- Turns with a robot's wrist, ±120°, and winds two flat cables, each 8 × 1.5 mm, like a clock spring.
- Datum: the underside of its foot on the wrist's axis, z outward.
- The foot lies in a 41 mm through hole, with a bearing's shim of 37 mm bore over it at z 2.5. Three notches in the hole's edge, 6.4 mm wide with their floors at z 0, reach a radius of 23.3 mm at 90°, 225° and 315°.
- From z 5 to 24 it passes a fixed stub with a 29 mm bore.
- A fixed cup surrounds the coil: floor at z 31 to 32.5 with a 28.2 mm hole, wall up to z 41.5.
- The cables come up inside, are tied between stub and cup, and coil at z 37. Fixed bends: 7 mm radius or more.
- A flat lid is screwed on its end and must clear the cup.
- 500 a year.

The stub's bore sets the size. A tube 27 mm outside leaves 1 mm all round, and a 1.5 mm wall leaves 24 mm inside for the cables.

The foot is 40.6 mm across and 2.5 mm thick. Three 6 mm lugs drop into the notches and carry the turning. The shim over them holds the drum down, so it needs no screws of its own.

At z 27.5, between stub and cup, two slots let a cable tie through the wall. Above that, three tenths of the wall are cut away beside a solid lobe of 7 mm radius, and the cables leave round it. On the way there they miss the 7 mm: they are tied with their 8 mm width across the axis and coil with it along the axis, and in this room a flat cable makes that turn only by a 45° fold, with next to no radius inside. Round a 7 mm former the turn would climb π × 7.75 / √2 = 17 mm, and from the tie to the coil there are 9.5. That doesn't fit within the brief, so the choice is the lead engineer's: allow this one fold, in 8 × 1.5 mm cables whose maker permits it where it is held still, or give the coil a deeper room farther out. The drum isn't made before that is settled. It is drawn for the fold, which is bound flat with tape so that the coil doesn't work it. Folded, the two cables are 4 × 1.5 = 6 mm thick. With only a quarter of the wall cut away they would find 5.7 mm between the lobe and the wall's edge; now they find 8. The lobe and a boss 7 mm across have 2.4 mm pilot holes for the lid's tapping screws. The drum ends at z 42.1, so the lid runs 0.6 mm over the cup.

The tie slots run across the axis and would need slides in a mould. Sintered PA12 needs no tool, and tumbling smooths it for the cables.

CAD program (build123d, mm):

```python
"""J5 cable drum."""

import math
from functools import cache
from typing import NamedTuple
from build123d import *

FORK_WEB_T = 6.5
FORK_IN = {-1: 33.5, 1: 39.5}  # the inner faces of the drive's cheek and the cables' cheek
WRIST_FAR = 38
RIBBON = (8, 1.5)
RIBBON_Y = 63
DRUM_R, DRUM_FOOT, DRUM_LUG_D, DRUM_LUGS, DRUM_LOBE = 13.5, (40.6, 2.5), 6, (90, 225, 315), (1, 6.3, 7)
CASSETTE_WALL = 1.5
CASSETTE_DEPTH = 9
CASSETTE_GAP = 0.6
J5_SHIM = (37, 47, 0.5)


class Stub(NamedTuple):
    """A hollow stub, the ball bearing on it, and the way and the face that its cheek has for it."""
    bearing: tuple
    neck: float
    way: float
    bore: float
    flange_d: float
    face_d: float
    pcd: float
    screw: int
    count: int
    cheek: float
    link: float


FORK_WEB = {side: inner + FORK_WEB_T for side, inner in FORK_IN.items()}
J5_STUB = Stub((35, 47, 7), 38.4, 47.5, 29, 60, 62, 54, 3, 4, FORK_WEB[1], WRIST_FAR)  # bearing 6807, which passes the cheek on its stub
STUB_FLANGE_T = 4
WAVE_WASHER_T = 2
X, Y, Z = Vector(1, 0, 0), Vector(0, 1, 0), Vector(0, 0, 1)


def facing(at, way):
    """The plane through a point that looks along a way; its y points up where it can."""
    way = Vector(way).normalized()
    return Plane(Vector(at), x_dir=X if abs(way.Z) > 0.999 else Z.cross(way), z_dir=way)


def polar(r, angle):
    return r * math.cos(math.radians(angle)), r * math.sin(math.radians(angle))


def spans(circles):
    """An outline is a list of circles (x, y, r), anticlockwise, joined by tangents; r < 0 is hollow. Gives each circle's arc: the headings in and out."""
    headings = []
    for (x0, y0, r0), (x1, y1, r1) in zip(circles, [*circles[1:], circles[0]]):
        headings.append(math.atan2(y1 - y0, x1 - x0) - math.asin((r1 - r0) / math.hypot(x1 - x0, y1 - y0)))
    turns = [(b - a + math.pi / 2) % math.tau - math.pi / 2 if c[2] >= 0 else -((a - b) % math.tau) for a, b, c in zip([headings[-1], *headings], headings, circles)]
    return [(out - turn, out) for out, turn in zip(headings, turns)]


def on_circle(circle, heading):
    x, y, r = circle
    return x + r * math.sin(heading), y - r * math.cos(heading)


def oblong(x0, x1, y0, y1, r):
    return [(x1 - r, y0 + r, r), (x1 - r, y1 - r, r), (x0 + r, y1 - r, r), (x0 + r, y0 + r, r)]


def outline(circles, plane=Plane.XY):
    """The face that an outline encloses."""
    if len(circles) == 1:
        return Face(Wire.make_circle(circles[0][2], plane.shift_origin(plane.from_local_coords(circles[0][:2]))))
    arcs = [[plane.from_local_coords(on_circle(c, h)) for h in (a, (a + b) / 2, b)] for c, (a, b) in zip(circles, spans(circles))]
    rim = []
    for arc, after in zip(arcs, [*arcs[1:], arcs[0]]):
        if (arc[0] - arc[2]).length > 1e-6:
            rim.append(Edge.make_three_point_arc(*arc))
        rim.append(Edge.make_line(arc[2], after[0]))
    return Face(Wire(rim))


def revolved(points, plane=Plane.XY):
    """A solid of revolution about the plane's normal, from points (r, height), or (r, height, radius) where it is rounded."""
    spots = [plane.from_local_coords((r, 0, h)) for r, h, *_ in points]
    section_face = Face(Wire.make_polygon(spots))
    for spot, (_, _, *radius) in zip(spots, points):
        if any(radius):
            section_face = section_face.fillet_2d(*radius, section_face.vertices().sort_by_distance(spot)[:1])
    return Solid.revolve(section_face, 360, Axis(plane.origin, plane.z_dir))


def peg(at, way, d, height, taper=0.0, edge=0.0):
    """A round boss or print that stands on a point; the edge there may be rounded."""
    return revolved([(0, 0), (d / 2, 0, edge), (d / 2 - taper * height, height), (0, height)], facing(at, way))


class Seat(NamedTuple):
    """A bored seat with a lead-in."""
    at: Vector
    way: Vector
    d: float
    depth: float
    blind: bool = False


def both(size):
    return -size, size


wrist_bearing_seat = Seat(Y * WRIST_FAR, Y, J5_STUB.bearing[1], J5_STUB.bearing[2] + WAVE_WASHER_T + J5_SHIM[2], True)
DRUM_Y = WRIST_FAR - wrist_bearing_seat.depth - DRUM_FOOT[1]
CASSETTE_Y = J5_STUB.cheek + STUB_FLANGE_T
DRUM_L, DRUM_TIE_Z = RIBBON_Y + CASSETTE_DEPTH / 2 + CASSETTE_GAP - DRUM_Y, CASSETTE_Y + 3.5 - DRUM_Y
DRUM_SCREWS, DRUM_BOSS, DRUM_PILOT = [DRUM_LOBE[:2], (-9, -3)], (7, 12), 2.4


@cache
def make_cable_drum():
    """Its lugs lie in the wrist under the bearing's shim. The cables come up inside, are tied to its wall, and leave round the lobe."""
    bore, (foot_d, foot_t) = DRUM_R - CASSETTE_WALL, DRUM_FOOT
    with BuildPart() as drum:
        add(revolved([(bore, 0, 2), (foot_d / 2, 0), (foot_d / 2, foot_t), (DRUM_R, foot_t, 1), (DRUM_R, DRUM_L), (bore, DRUM_L)]))
        add([peg(polar(foot_d / 2 - 0.2, angle), Z, DRUM_LUG_D, foot_t) for angle in DRUM_LUGS])
        # the wall is open over the cables' whole width, where they are folded
        extrude(outline(oblong(DRUM_LOBE[0], 2 * DRUM_R, -RIBBON[0] / 2 - 1, 2 * DRUM_R, 1), Plane.XY.offset(DRUM_L)), CASSETTE_DEPTH + CASSETTE_GAP, dir=-Z, mode=Mode.SUBTRACT)
        with Locations(*[(DRUM_R, y, DRUM_TIE_Z) for y in both(RIBBON[0] / 2 + 1.2)]):
            Box(8, 2.4, 4, mode=Mode.SUBTRACT)
        for spot, d in zip(DRUM_SCREWS, (2 * DRUM_LOBE[2], DRUM_BOSS[0])):
            add(peg((*spot, DRUM_L), -Z, d, DRUM_BOSS[1]))
            add(peg((*spot, DRUM_L), -Z, DRUM_PILOT, DRUM_BOSS[1]), mode=Mode.SUBTRACT)
    return drum.part


result = make_cable_drum()
```
